Two of these hold down a 14 kg battery, 300 mm wide and 240 mm long, in a tracked carrier that bounces over kerbs; allow for 3 g upward, about 0.2 kN on each. From the floor under the battery's middle as datum, the battery's top is 177 mm up, M6 threads lie 167 mm to each side, and the deck's rails begin 199 mm up; 5 mm thick rubber pads, 20 mm square, bear on the battery 135 mm to each side and give about 200 N for 1 mm of squeeze. The battery must not shift sideways either, the bay is damp, and 240 are needed a year.

One strip bent to a hat does both jobs: its top holds the battery down and its legs hold it sideways, with 0.5 mm of play on each side.

The inside height is 181 mm. Over a battery top at 177 mm, with 5 mm pads, that squeezes each pad by 1 mm. Two pads press with about 400 N, twice the 0.2 kN of a bounce, so the battery never lifts.

The pads sit close to the legs, where the strap is stiff. There, 200 N at 17 mm from the leg's middle bends a 40 x 3 mm strip at 57 MPa. Soft DC01 sheet is strong enough and bends cleanly to a 3 mm inside radius.

It is laser cut with its two 6.6 mm holes and bent feet first. The feet run out 27 mm, which keeps the screw heads clear of the bends. The top ends 184 mm up, under the rails. Zinc plating suits the damp.

The part in build123d (millimetres):

```python
"""Battery strap."""

from build123d import *

M6_HOLE = 6.6
CARCASS = 20
LUG_H = 21
TRACK_T = CARCASS + LUG_H
WHEEL_D = 140
WHEEL_Z = TRACK_T + WHEEL_D / 2
CROSS = 50
FLOOR_T = 2
FLOOR_Z = WHEEL_Z + CROSS / 2
FLOOR_TOP = FLOOR_Z + FLOOR_T
BATTERY = (300, 240, 170)
SHEET_T = 2
PAD_T = 5
STRAP_W = 40
STRAP_T = 3
STRAP_R = 3
STRAP_FOOT = 27
STRAP_BOLT_X = 167
BATTERY_PLAY = 0.5
STRAP_PAD_T = 5
STRAP_SQUEEZE = 1
BATTERY_Z = FLOOR_TOP + SHEET_T + PAD_T
SIDES = (-1, 1)


def bent_section(plane, corners, thickness, radius):
    """Bent sheet seen along its bends, from the corners of its middle line."""
    with BuildSketch(plane) as bent:
        with BuildLine():
            FilletPolyline(*corners, radius=radius + thickness / 2)
        trace(line_width=thickness)
    return bent.sketch


STRAP_HALF = BATTERY[0] / 2 + BATTERY_PLAY
STRAP_H = BATTERY_Z - FLOOR_TOP + BATTERY[2] + STRAP_PAD_T - STRAP_SQUEEZE  # inside

leg, foot, top, middle = STRAP_HALF + STRAP_T / 2, STRAP_HALF + STRAP_FOOT, STRAP_H + STRAP_T / 2, STRAP_T / 2
corners = [(-foot, middle), (-leg, middle), (-leg, top), (leg, top), (leg, middle), (foot, middle)]
with BuildPart() as strap:
    extrude(bent_section(Plane.XZ, corners, STRAP_T, STRAP_R), amount=STRAP_W / 2, both=True)
    with Locations([(side * STRAP_BOLT_X, 0) for side in SIDES]):
        Hole(M6_HOLE / 2)

result = strap.part
```
